- Carries one motor of a 5-inch quadcopter; 8,000 a year. One shape must serve all four corners.
- Datum: hub centre, x to the side, y to the nose. Motor axis at (88.5, 69.5).
- Motor: M3 screws on 16 to 19 mm circles, shaft clip 7 mm across, bell 28 mm across. The bell needs protection from knocks on the arm's outer end.
- The root is clamped between two flat plates, whose edge crosses the arm 82 mm from the motor axis. M3 screws at (18.8, 7) and (15, 25.6).
- A fixed nut, 5.6 mm across, stands at (15.25, 15.25). The arm must slide out along +x past it.
- Neighbouring arms fill the quadrants beyond x = 0 and y = 0 and should position this one. A 5.7 mm screw head sits at (12.6, 34).
- Loads: 16 N thrust; 300 N up or down at the motor in a crash.
- At most 15 g. Wires run along it outdoors.

The 300 N crash load and the 15 g limit point to carbon. In 5 mm plate with its main fibres lengthwise, the arm weighs about 13 g; aluminium of the same shape would weigh about 23 g.

The waist is 9 mm wide. The worst section, 58 mm from the motor, is 9.6 mm wide and breaks at 600 x 40 / 58 = about 410 N. At 4 mm thick it would break at about 265 N.

The root ends in two faces 0.02 mm short of the centre lines, so neighbours butt and align each other. A 5.8 mm fork fits the nut and opens inward, which lets the arm slide out. The corner hole's centre keeps 4.5 mm to the edge.

Four radial slots cover the bolt circles round an 8 mm bore. A pointed guard reaches 22 mm past the axis, 8 mm beyond the bell.

The arm is routed. Outline and root holes are chamfered on both faces, so it can be turned over for the neighbouring corners.

The model, in FreeCAD:

```python
"""Arm. One shape for all four corners: two of them lie upside down.

The origin is on the motor axis, at the lower face of the front right arm. x runs outward along the arm, 36.6 degrees from the brief's x.
"""

import math
import FreeCAD as App
import Part
from FreeCAD import Vector

ARM_T = 5
EDGE = 0.3  # chamfer on the outlines that wires, straps and hands pass, and lead-in of the screw holes
M3_CLOSE = 3.1  # where the screw locates an arm
M3_CLEAR = 3.2
NUT_D = 5.6
WHEELBASE = 225
ROTOR_X = 88.5
ROTOR_Y = math.sqrt((WHEELBASE / 2) ** 2 - ROTOR_X**2)
ARM_ANGLE = 36.6  # from the side-to-side axis
HUB_Y = 25.6
SIDE_BOLT = (18.8, 7)
CORNER_BOLT = (15, HUB_Y)
STACK = 30.5  # standard hole square of speed controllers, flight controllers and video transmitters, M3
WAIST = 9
MOTOR_CIRCLES = (16, 19)  # standard M3 bolt circles of 22xx and 23xx motors
MOTOR_BORE = 8
ARM_HEAD = [(-18.3, WAIST / 2, 16), (-9.2, 11.6, 5), (-3.3, 10.9, 3), (-1.5, 9.6, 1.5), (2.3, 9.6, 1.5),
            (4.6, 11.1, 3), (8.2, 11.1, 2.5), (10.5, 8.9, 4), (17, 5.9, 20)]
ARM_TIP = (23, 0, 1.8)
ARM_FLARES = [(-65, WAIST / 2, 90), (-72, -WAIST / 2, 75)]  # toward the nose or tail, toward the side
GUARD_WINDOW = [(6.6, 0, 1.3), (11.3, -3.8, 1.3), (18, 0, 1.3), (11.3, 3.8, 1.3)]
BUTT = 0.02  # each root stops this short of the centre lines; its screws have more play, so the four butt in a ring
FORK_W = NUT_D + 0.2  # the stack screw's nut is the arm's pilot; without its two screws, the arm slides out sideways under the boards
FORK_NEAR, FORK_FAR = (STACK - FORK_W) / 2, (STACK + FORK_W) / 2
ROOT_Y = 30.4  # a lobe under the middle plate keeps the corner screw 1.5 diameters from the edge
ARM_ROOT = [(17.3, 29.5, 1.5), (15.7, ROOT_Y, 2), (11.5, ROOT_Y, 3), (8.5, 28.4, 3), (BUTT, 28.4, 0.8), (BUTT, 21.8, 0.8), (4.5, 21.8, 3),
            (7.4, FORK_FAR, 3), (FORK_FAR, FORK_FAR, NUT_D / 2), (FORK_FAR, FORK_NEAR, NUT_D / 2), (11.6, FORK_NEAR, 1.5),
            (11.6, BUTT, 0.8), (24.7, BUTT, 0.8), (24.7, 5.4, 3)]  # from the hub's centre


def rounded(corners):
    """A polygon with a radius of its own at each corner."""
    arcs = []
    for before, (x, y, radius), after in zip(corners[-1:] + corners[:-1], corners, corners[1:] + corners[:1]):
        corner = Vector(x, y, 0)
        back = (Vector(before[0], before[1], 0) - corner).normalize()
        ahead = (Vector(after[0], after[1], 0) - corner).normalize()
        half = back.getAngle(ahead) / 2
        inward = (back + ahead).normalize()
        reach = radius / math.tan(half)
        arcs.append((corner + back * reach, corner + inward * (radius / math.sin(half) - radius), corner + ahead * reach))
    edges = []
    for arc, following in zip(arcs, arcs[1:] + arcs[:1]):
        edges.append(Part.Arc(*arc).toShape())
        edges.append(Part.LineSegment(arc[2], following[0]).toShape())
    return Part.Face(Part.Wire(edges))


def behind(corners):
    """The same corners on the other side of the x axis, in the reverse order."""
    return [(x, -y, *rest) for x, y, *rest in reversed(corners) if y]


def on_arm(x, y, *radius):
    """A place measured from the hub's centre, in the front right arm's own coordinates."""
    place = App.Rotation(Vector(0, 0, 1), -ARM_ANGLE).multVec(Vector(x - ROTOR_X, y - ROTOR_Y, 0))
    return (place.x, place.y, *radius)


def motor_slot():
    """A screw slot along x that spans the motor's bolt circles."""
    near, far = MOTOR_CIRCLES[0] / 2, MOTOR_CIRCLES[1] / 2
    r = M3_CLEAR / 2
    outline = [
        Part.LineSegment(Vector(near, -r, 0), Vector(far, -r, 0)),
        Part.Arc(Vector(far, -r, 0), Vector(far + r, 0, 0), Vector(far, r, 0)),
        Part.LineSegment(Vector(far, r, 0), Vector(near, r, 0)),
        Part.Arc(Vector(near, r, 0), Vector(near - r, 0, 0), Vector(near, -r, 0)),
    ]
    return Part.Face(Part.Wire([piece.toShape() for piece in outline])).extrude(Vector(0, 0, ARM_T))


ARM_HOLES = {M3_CLOSE: [on_arm(*SIDE_BOLT), on_arm(*CORNER_BOLT)]}

root = [on_arm(*corner) for corner in ARM_ROOT]
outline = rounded([ARM_TIP, *reversed(ARM_HEAD), ARM_FLARES[0], *root, ARM_FLARES[1], *reversed(behind(ARM_HEAD))])
arm = outline.extrude(Vector(0, 0, ARM_T))
for d, places in ARM_HOLES.items():
    for x, y in places:
        arm = arm.cut(Part.makeCylinder(d / 2, ARM_T, Vector(x, y, 0)))

# the outline and the screw holes, on both faces
arm = arm.makeChamfer(EDGE, [e for e in arm.Edges if e.BoundBox.ZLength < ARM_T / 2])

cuts = [Part.makeCylinder(MOTOR_BORE / 2, ARM_T)]
for angle in (45, 135, 225, 315):
    cuts.append(motor_slot().rotated(Vector(0, 0, 0), Vector(0, 0, 1), angle))
cuts.append(rounded(GUARD_WINDOW).extrude(Vector(0, 0, ARM_T)))
arm = arm.cut(cuts)

result = arm
Part.show(result)
```
